Cans leave a lid-laying machine with their lids still loose, between two of these rails, one on each side; 60 a year. A rail guides them over 1,180 mm and is backed by an aluminium bar 40 mm high, whose middle can be set no lower than 57 mm above the chain. The bar has M5 threads 96, 456, 806 and 1,161 mm from its upstream end. The steel guard of a drive chain stands 2.5 mm upstream of that end, in line with the rail. The lowest can is 80 mm high, and its lid may lie a little over the can's side, where nothing may push it. Printed cans slide past at 19 m/min and must not be scratched. The hall is at 5 to 40 °C, and the machine may stand in the sun or a cold store before it is set up.

HDPE slides on print without marking it and comes as extruded strip, 10 × 60 mm, which is sawn to length and routed.

With the rail at its lowest, the 80 mm can's lid passes about 23 mm above the rail's middle. A rebate 6 mm deep and 14 high runs there, from 16 to 30 mm above the middle, so only the can's body touches. Both edges have it, which lets one part serve either side.

HDPE grows by about 0.17 mm per metre and kelvin. With the second screw tight, the farthest one is 705 mm away and moves 6 mm over 50 K. All four holes are therefore slots with 12 mm of travel, and the other screws are left a quarter turn slack. The upstream end is 453 mm from the tight screw and grows 3.9 mm toward the chain guard over the same 50 K. A rail that started flush with the bar, 2.5 mm from the guard, would run 1.4 mm into it. The rail therefore starts 3 mm downstream of the bar's end and is 1,178 mm long, which leaves 1.6 mm to the guard at the warmest. The heads lie in recesses 4 mm deep; an M5 button head is 2.8 high, so the cans never meet it.

The part in build123d (millimetres):

```python
"""Outfeed rail. z runs downstream from the machine's middle; the rail's upstream end is at z = 147, 5.5 from the chain's guard, toward which it grows 3.9."""

from build123d import *

CUT = Mode.SUBTRACT
SIDES = (-1, 1)  # the rail's two long edges
RAIL_BRACKET_X, POST_X = (-935, -620, 553, 1110), (190, 437)
RAIL_T = 10
RAIL_H = 60
RAIL_REBATE = (6, 14)  # the lid of the lowest can passes in it
RAIL_SLOT, RAIL_SLOT_W, RAIL_RECESS = 12, (6, 10), 4  # travel, widths for shank and head, depth for the head; they allow for 50 K either way
OUTFEED_EYE_X, INFEED_EYE_X = 1270, (-780, -680)
RUNS = {"Infeed": ((-1162, -498), RAIL_BRACKET_X[:2], (-1120, -830, -540), INFEED_EYE_X),
        "Outfeed": ((147, 1325), (*RAIL_BRACKET_X[2:], *POST_X), (240, 600, 950, 1305), (OUTFEED_EYE_X,))}  # ends, rods, screws, sensors


def block(xs, ys, zs, mode=Mode.ADD):
    with Locations((sum(xs) / 2, sum(ys) / 2, sum(zs) / 2)):
        Box(abs(xs[1] - xs[0]), abs(ys[1] - ys[0]), abs(zs[1] - zs[0]), mode=mode)


def slots(d, travel, spots, angle=0, mode=CUT):
    with Locations(*spots):
        SlotCenterToCenter(travel, d, rotation=angle, mode=mode)


def guide_rail(run):
    """Along z, with the face that the cans touch on x = 0. It grows with warmth: its second screw is tight, the others are locked a quarter turn slack."""
    ends, _, screws, _ = RUNS[run]
    with BuildPart() as rail:
        block((0, RAIL_T), (-RAIL_H / 2, RAIL_H / 2), ends)
        for width, deep in zip(RAIL_SLOT_W, (RAIL_T, RAIL_RECESS)):
            with BuildSketch(Plane.YZ):
                slots(width, RAIL_SLOT, [(0, x) for x in screws], 90, Mode.ADD)
            extrude(amount=deep, mode=CUT)
    return rail.part


deep, high = RAIL_REBATE
with BuildPart() as rail:
    add(guide_rail("Outfeed"))
    for s in SIDES:  # both edges, so that it serves either side
        block((0, deep), (s * (RAIL_H / 2 - high), s * RAIL_H / 2), RUNS["Outfeed"][0], CUT)

result = rail.part
```
